Design the outboard half of a drone arm's folding joint. Measure x outboard from the hinge, along the arm's axis.

- Hinge: upright 6 mm pin, 32.5 mm beside the axis, in two 8 x 6 mm bushes. The inboard half's ears leave a 20 mm slot with its floor 25.1 mm from the axis; a 1 mm friction washer goes on each cheek.
- Inboard half: fills the side away from the hinge to x = 24, with a 36 mm bore.
- Lock collar: its cone narrows from 51 mm at x = 10 to 49 mm at x = 24; M48 x 1.5 thread from x = 32.5. It backs off 16.5 mm to x = 64.5, and seals on a 45.5 x 2 O-ring.
- Arm tube: 39.94 mm, from x = 50. A 20 mm long clamp ring, 43 mm bore, pinches it; 4 mm rivets pass through its middle.

The arm folds by 138 degrees to a firm stop. The rotor, at x = 412, lifts 200 N. Leads pass inside, through a round-lipped liner, 35.9 mm across and 8 mm long, glued into each half's bore at the hinge. 240 a year.

Nearly every fit is round about the arm's axis, so the socket is turned, and only lap, lug and slit are milled. The collar is worked by hand at every folding, so I take 7075, which is harder than 6061 and wears less at thread and cone.

Up to x = 24.3 only the half on the hinge side remains. The lug is 18.4 mm thick, which leaves 0.8 mm a side in the slot and squeezes each washer by a fifth. Its heel lands on the slot's floor at 138 degrees.

Behind the cone come the O-ring groove and 17.5 mm of thread. All diameters beyond are smaller, so collar and ring slide on from the tube's end. The tube enters 34.5 mm. Under the ring the wall is 1.5 mm, with a slit 18 mm long that lets the ring close it. At the rivet holes, 200 N x 337.5 mm makes 67,500 / 1,710 = 39 MPa, even without the tube's help.

The model, in OpenSCAD:

```openscad
// Outer socket. The hinge stands at x = 170 here: take off 170 for the brief's x. The hinge lies toward +y, and z is up.

$fn = 192;
EPS = 0.1;

BOTH = [-1, 1];
TUBE_D = 40;
TUBE_START = 220;
HINGE_S = 170;
HINGE_T = 32.5;
TAIL_FOLD = 138;
KNUCKLE_R = 6.7;
KNUCKLE_CUT = 2.8;
EAR_Z = 15;
LUG_Z = 9.2;
KNUCKLE_FLOOR = 25.1;
KNUCKLE_FOOT = 14;
EAR_START = 162;
LUG_END = 178.5;
HEEL_R = 6;
BUSH_D = 8;
SOCKET_D = 46;
SOCKET_TAIL_D = 43;
SOCKET_BORE = 36;
HUB_D = 51;
// the collar wedges both halves of the lap
CONE_START = 180;
CONE_END = 194;
CONE_D = 49;
// greased and squeezed by an eighth, it brakes the collar and keeps spray from its thread
LAND_D = 48.8;
LAND_END = 200;
O_RING = [45.5, 2];
O_RING_S = 196.9;
O_RING_GROOVE = 2.6;
LAP_GAP = 0.05;
TIP_GAP = 0.3;
SLIT = 2;
SLIT_L = 18;
// M48 x 1.5
LOCK_THREAD = 48;
LOCK_PITCH = 1.5;
THREAD_START = 203.5;
THREAD_END = 221;
RELIEF_D = 45.6;
COLLAR_L = 38;
COLLAR_TURNS = 11;
RING_L = 20;
OUTER_RING = CONE_START + COLLAR_L + COLLAR_TURNS * LOCK_PITCH;
OUTER_END = OUTER_RING + RING_L;
OUTER_RIVET = OUTER_RING + RING_L / 2;
RIVET_HOLE = 4.1;
CORNER_R = 3.2;  // inside corners left by a 6 mm cutter

STOP = KNUCKLE_FLOOR - HINGE_T;
TAPER = (HUB_D - CONE_D) / (CONE_END - CONE_START);
GROOVE = [O_RING_S + O_RING_GROOVE / 2, O_RING_S - O_RING_GROOVE / 2];

// Profiles of [diameter, position]
OUTER_OUTSIDE = [
    [0, OUTER_END],
    [SOCKET_TAIL_D - 1, OUTER_END],
    [SOCKET_TAIL_D, OUTER_END - 0.5],
    [SOCKET_TAIL_D, OUTER_RING],
    [SOCKET_D, OUTER_RING],
    [SOCKET_D, THREAD_END + 1],
    [LOCK_THREAD, THREAD_END],
    [LOCK_THREAD, THREAD_START],
    [RELIEF_D, THREAD_START],
    [RELIEF_D, LAND_END],
    [LAND_D, LAND_END],
    [LAND_D, GROOVE[0]],
    [O_RING[0], GROOVE[0]],
    [O_RING[0], GROOVE[1]],
    [LAND_D, GROOVE[1]],
    [LAND_D, CONE_END + (CONE_D - LAND_D) / TAPER],
    [HUB_D, CONE_START],
    [HUB_D, HINGE_S],
    [0, HINGE_S]
];
OUTER_BORE = [
    [0, OUTER_END + EPS],
    [TUBE_D + 0.8, OUTER_END + EPS],
    [TUBE_D + 0.8, OUTER_END],
    [TUBE_D, OUTER_END - 0.4],
    [TUBE_D, TUBE_START],
    [SOCKET_BORE, TUBE_START],
    [SOCKET_BORE, HINGE_S - EPS],
    [0, HINGE_S - EPS]
];

function spun(p, angle) = [
    p[0] * cos(angle) - p[1] * sin(angle),
    p[0] * sin(angle) + p[1] * cos(angle)
];

function arc(centre, r, from, to, steps = 24) = [
    for (i = [0 : steps])
        let (a = from + (to - from) * i / steps)
            centre + r * [cos(a), sin(a)]
];

// Revolves a profile of [diameter, position] about the x axis.
module turned(points) {
    rotate([0, 90, 0])
        rotate_extrude()
            polygon([for (p = points) [p[0] / 2, p[1]]]);
}

module block(xs, ys, zs) {
    translate([xs[0], ys[0], zs[0]])
        cube([xs[1] - xs[0], ys[1] - ys[0], zs[1] - zs[0]]);
}

// The outer socket's lug, whose heel lands between the ears when the arm is folded.
module lug_plan(fold) {
    heel = [for (p = [[-6.5, STOP], [-7.5, -3]]) spun(p, -fold)];
    flank = heel[0][1] - (heel[0][0] + KNUCKLE_R) * tan(180 - fold);
    round_centre = [HEEL_R - KNUCKLE_R, flank - HEEL_R * tan((fold - 90) / 2)];
    translate([HINGE_S, HINGE_T])
        polygon(concat(
            [
                [0, -KNUCKLE_FOOT],
                [0, -KNUCKLE_R],
                [-KNUCKLE_CUT, -KNUCKLE_R],
                [-KNUCKLE_R, -KNUCKLE_CUT]
            ],
            arc(round_centre, HEEL_R, 180, 270 - fold),
            heel,
            [
                [LUG_END - HINGE_S, 3],
                [LUG_END - HINGE_S, -KNUCKLE_FOOT]
            ]
        ));
}

// The hinge block across the arm, with rounded corners where it meets the hub.
module lug_section() {
    z = EAR_Z + CORNER_R;
    y = sqrt(pow(HUB_D / 2 + CORNER_R, 2) - z * z);
    upper = concat(
        arc([y, z], CORNER_R, 180 + atan2(z, y), 270),
        [[HINGE_T + 10, EAR_Z]]
    );
    polygon(concat(
        upper,
        [for (i = [len(upper) - 1 : -1 : 0]) [upper[i][0], -upper[i][1]]]
    ));
}

module knuckle() {
    intersection() {
        translate([HINGE_S - KNUCKLE_R - 8, 0, 0])
            rotate([90, 0, 90])
                linear_extrude(height = 30)
                    lug_section();
        translate([0, 0, -HUB_D])
            linear_extrude(height = 2 * HUB_D)
                lug_plan(TAIL_FOLD);
    }
}

difference() {
    union() {
        turned(OUTER_OUTSIDE);
        knuckle();
    }

    turned(OUTER_BORE);

    // Lap
    block([HINGE_S - EPS, CONE_END + TIP_GAP], [-HUB_D, LAP_GAP], [-HUB_D, HUB_D]);

    // Room for the ears on both sides of the lug
    block([EAR_START, CONE_START], [KNUCKLE_FLOOR, HUB_D], [LUG_Z, HUB_D]);
    block([EAR_START, CONE_START], [KNUCKLE_FLOOR, HUB_D], [-HUB_D, -LUG_Z]);

    // Hinge bush
    translate([HINGE_S, HINGE_T, -EAR_Z])
        cylinder(d = BUSH_D, h = 2 * EAR_Z);

    // Rivet
    translate([OUTER_RIVET, 0, -TUBE_D])
        cylinder(d = RIVET_HOLE, h = 2 * TUBE_D);

    // Clamping slit
    hull()
        for (side = BOTH)
            translate([OUTER_END + side * (SLIT_L - SLIT / 2), 0, 0])
                rotate([-90, 0, 0])
                    cylinder(d = SLIT, h = SOCKET_D);
}
```
